The moving output of a board tester's side mechanism carries a contact block up to a connector. Datum: the output's left end, mid-height and rear flank, with the mechanism at rest.

- Guide: a hard-anodised aluminium channel, 20 mm high, 6 mm deep and 42 mm long, beginning 1 mm from the datum end. Travel is 16 mm to the left, 16.35 mm unloaded, with the whole guide in use throughout.
- Drive: a hardened roller, 5.96 mm across and 4.5 mm long, enters the rear flank 37.8 mm from the left end, to a depth of 4.7 mm. While it drives sideways it also rises and falls between 5.7 and 2.9 mm below mid-height.
- Contact blocks: two M3 screws, 7 mm above and below mid-height, at either end.
- Contact force 150 N, up to 10 mm off mid-height; blocked, 220 N.
- 0 to 50 °C, lightly oiled, 250,000 cycles, 800 a year.

Guide and travel fix the length. At 60 mm the output still stands 0.65 mm out of the far end after its longest stroke, so all 42 mm of guide stay in use. It is milled to 19.9 × 5.92 mm, which leaves it free in the channel.

Phosphor bronze slides on the anodised walls without a liner and is left bare. It must be hard-drawn, because the roller touches the slot's flank along a line: about 575 MPa at 150 N and 700 MPa at 220 N by Hertz's formula, over 3.9 mm.

The slot is upright, 6 mm wide and 4.9 mm deep. It lets the roller rise and fall while driving sideways, and 0.3 mm is spare at each end. Being blind, it leaves 1 mm of metal in front, which also keeps the roller in place.

Each end has two M3 threads, 8 mm deep. The outline's corners are chamfered 0.3 mm.

CAD program (build123d, mm):

```python
"""Stroke bar. Origin at its left end, at mid-height and mid-thickness: the rear flank lies at y = 2.96."""

from math import asin, cos, degrees, radians, sin, tan
from build123d import *

TAPPET_STROKE = 7
BAR_STROKE = 16
LOST_MOTION = 0.35  # what play and give of the linkage take off the bar's stroke at full force
FREE_STROKE = BAR_STROKE + LOST_MOTION
EDGE = 0.2
LEAD_IN = 0.3
DRILL_POINT = 140
TAP_RUN_OUT = 1.5
M3 = 3
M3_PITCH = 0.5
BAR_L, BAR_H, BAR_T = 60, 20, 6
BAR_Z = 16
BAR_OUT = 1
BAR_PLAY, BAR_HEIGHT_PLAY = 0.08, 0.1  # anodising takes 0.025 of the second
TOOL_PITCH, TOOL_MOUTH = 14, 3.5
TOOL_HOLES = (-TOOL_PITCH / 2, TOOL_PITCH / 2)
TOOL_THREAD = 8
PIVOT = (31, 31.5)
SHORT_ARM, ARM_ANGLE = 9, 83
HALF_SWING = degrees(asin(TAPPET_STROKE / 2 / SHORT_ARM))
SHORT_REST = 180 + HALF_SWING
LONG_REST = SHORT_REST + ARM_ANGLE
SWING = 2 * HALF_SWING
LONG_ARM = FREE_STROKE / (cos(radians(LONG_REST)) - cos(radians(LONG_REST - SWING)))
ROLLER_D = 6
SLOT_DEPTH, SLOT_SPARE = 4.9, 0.3
LEFT = (-1, 0, 0)
RIGHT = (1, 0, 0)


def polar(radius, angle, about=(0, 0)):
    return about[0] + radius * cos(radians(angle)), about[1] + radius * sin(radians(angle))


DRIVE_PIN = polar(LONG_ARM, LONG_REST, PIVOT)
SLOT_X = DRIVE_PIN[0] + BAR_OUT
SLOT_LOW = PIVOT[1] - LONG_ARM - SLOT_SPARE - BAR_Z
SLOT_HIGH = polar(LONG_ARM, LONG_REST - SWING, PIVOT)[1] + SLOT_SPARE - BAR_Z


def facing(way, points):
    """Places on a face that looks that way."""
    return Locations(*[Plane(point, z_dir=way) for point in points])


def across(y):
    """The upright plane at y: sketches on it are drawn in x and z, and a positive extrusion comes to the front."""
    return Plane.XZ.offset(-y)


def point_height(diameter):
    return diameter / 2 / tan(radians(DRILL_POINT / 2))


def blind_hole(mouth, diameter, depth, drill, drill_depth):
    """What a reamed or tapped hole takes away, down from z = 0: its mouth, its full size, and the drilled run-out."""
    r, core = diameter / 2, drill / 2
    with BuildPart() as hole:
        with BuildSketch(Plane.XZ):
            Polygon((0, 0), (0, -drill_depth - point_height(drill)), (core, -drill_depth), (core, -depth), (r, -depth), (r, r - mouth / 2), (mouth / 2, 0), align=None)
        revolve(axis=Axis.Z)
    return hole.part


def bar_outline():
    with BuildSketch() as sketch:
        Rectangle(BAR_L, BAR_H - BAR_HEIGHT_PLAY, align=(Align.MIN, Align.CENTER))
        chamfer(sketch.vertices(), LEAD_IN)
    return sketch.sketch


def bar_slot():
    with BuildSketch() as sketch:
        with Locations((SLOT_X, (SLOT_LOW + SLOT_HIGH) / 2)):
            SlotCenterToCenter(SLOT_HIGH - SLOT_LOW, ROLLER_D, rotation=90)
    return sketch.sketch


thick = BAR_T - BAR_PLAY
with BuildPart() as bar:
    with BuildSketch(across(0)):
        add(bar_outline())
    extrude(amount=thick / 2, both=True)
    chamfer(bar.faces().filter_by(Axis.Y).edges(), EDGE)
    # Slot for the roller
    with BuildSketch(across(thick / 2)):
        add(bar_slot())
    extrude(amount=SLOT_DEPTH, mode=Mode.SUBTRACT)
    chamfer(bar.faces().sort_by(Axis.Y)[-1].inner_wires().edges(), LEAD_IN)
    # M3 threads for the contact bar; the pair in the right end is for pushing backwards
    for way, x in ((LEFT, 0), (RIGHT, BAR_L)):
        with facing(way, [(x, 0, z) for z in TOOL_HOLES]):
            add(blind_hole(TOOL_MOUTH, M3, TOOL_THREAD, M3 - M3_PITCH, TOOL_THREAD + TAP_RUN_OUT), mode=Mode.SUBTRACT)

result = bar.part
```
